Design the tread for the two drive wheels of an indoor robot, 2,000 pieces a year.

The wheel's axle runs 85 mm above the floor. Its aluminium rim is a plain cylinder, 146 mm across, from 19 mm inboard to 20 mm outboard of the wheel's middle plane. A groove 6 mm wide and 1.5 mm deep runs round that middle plane. For service the wheel drops through an opening 174 mm long and 67 mm wide.

Each wheel carries 150 N, and 220 N on a door sill. It drives with up to 12 N·m and brakes with 5. Grip matters: on a ramp the wheel needs a friction of 0.33 on floors that may be damp with disinfectant. It must not mark them, and it must never creep on the rim.

Axle height and rim leave a 12 mm layer of rubber, 170 mm across. Natural rubber grips well, and 70 Shore A in a non-marking grade carries 220 N without squashing much.

The tyre is compression moulded straight onto the primed rim. A stretched-on ring could creep; a vulcanised one is held over its whole bore. At 12 N·m the bond carries 12 / 0.073 = 164 N on 16,500 mm², about 0.01 MPa. A rib, 6 mm wide and 1.5 mm high, fills the rim's groove and holds the tyre sideways should the bond start to lift at an edge.

The tread is 36 mm wide. This leaves 1 mm of bare rim inboard and 2 mm outboard, where the mould can shut on metal. The outer corners have a 3 mm radius, so that they don't tear on sills. The tread is plain.

The model, in CadQuery:

```python
"""Tyre."""

import cadquery as cq

WHEEL_D = 170
WHEEL_W = 36
RIM_D = 146
TYRE_KEY = (6, 1.5)


def ring(bore, outside, z0, z1):
    return (
        cq.Workplane("XY")
        .workplane(offset=z0)
        .circle(outside / 2)
        .circle(bore / 2)
        .extrude(z1 - z0)
    )


def tyre_key():
    return ring(RIM_D - 2 * TYRE_KEY[1], RIM_D, -TYRE_KEY[0] / 2, TYRE_KEY[0] / 2)


half = WHEEL_W / 2
tyre = (
    ring(RIM_D, WHEEL_D, -half, half)
    .edges(cq.selectors.RadiusNthSelector(-1))
    .fillet(3)
    .union(tyre_key())
)

result = tyre
```
